Across the front and back of a camera tower, six of these tie the corner posts in pairs, which makes 300 a year. Each end sits in a housing cut across a post, 20.1 mm high and 0.8 mm deep; the floors of the two housings are 103.6 mm apart. One M5 screw comes through each post and reaches 11.8 mm beyond the housing's floor. When the tower is pushed sideways, each end has to resist about 4 N m. Wiring clips or a lamp housing are fixed to it with M3 screws, at places along it that are settled only at assembly.

I saw it from 20 mm slotted 6063 profile, 103.6 mm long. It fills the housings' height with 0.1 mm to spare, so it can't turn on its single screw. The slots take M3 nuts anywhere along it, and so no clip or lamp needs a drilled hole.

Both ends are tapped M5 in the core, 17 mm deep, which leaves 5 mm beyond the screw's tip.

The saw cut matters most, because the square end takes the bending. With the screw tightened to about 3 kN, the joint starts to open only near 3,000 × 20 / 6 = 10 N m, against the 4 N m asked for. A gusset would add little but pieces.

The part in FreeCAD (millimetres):

```python
"""Rung."""

import FreeCAD as App
import Part
from FreeCAD import Vector

TOWER_W = 146
SKIN = 2
SIDE = TOWER_W / 2
BAR, SLOT_W, SLOT_LIP, SLOT_ROOM, SLOT_WALL, SLOT_DEPTH, BAR_CORE, BAR_CORNER = 20, 6.2, 1.6, 11, 3.4, 6, 4.2, 1  # profile 20, slot 6
BAR_THREAD = 17
HOUSED = 0.8
POLE_X = SIDE - SKIN - BAR / 2
RUNG_L = 2 * (POLE_X + HOUSED) - BAR


def mirrored(half):
    """An outline from the corners of its half at +x."""
    return half + [(-x, y) for x, y in half[::-1]]


def bar_outline():
    """The corners of the 20 x 20 profile with its four slots."""
    half = BAR / 2
    flank = [(half - BAR_CORNER, half), (SLOT_W / 2, half), (SLOT_W / 2, half - SLOT_LIP), (SLOT_ROOM / 2, half - SLOT_LIP), (SLOT_ROOM / 2, half - SLOT_WALL),
             (SLOT_ROOM / 2 - SLOT_DEPTH + SLOT_WALL, half - SLOT_DEPTH)]
    side = mirrored(flank)
    return side + [(-y, x) for x, y in side] + [(-x, -y) for x, y in side] + [(y, -x) for x, y in side]


length = RUNG_L

points = [Vector(x, y, 0) for x, y in bar_outline()]
body = Part.Face(Part.makePolygon(points + points[:1])).extrude(Vector(0, 0, length))
body = body.cut(Part.makeCylinder(BAR_CORE / 2, length))
for z in (0, length - BAR_THREAD):
    body = body.cut(Part.makeCylinder(5 / 2, BAR_THREAD, Vector(0, 0, z)))

result = body
Part.show(result)
```
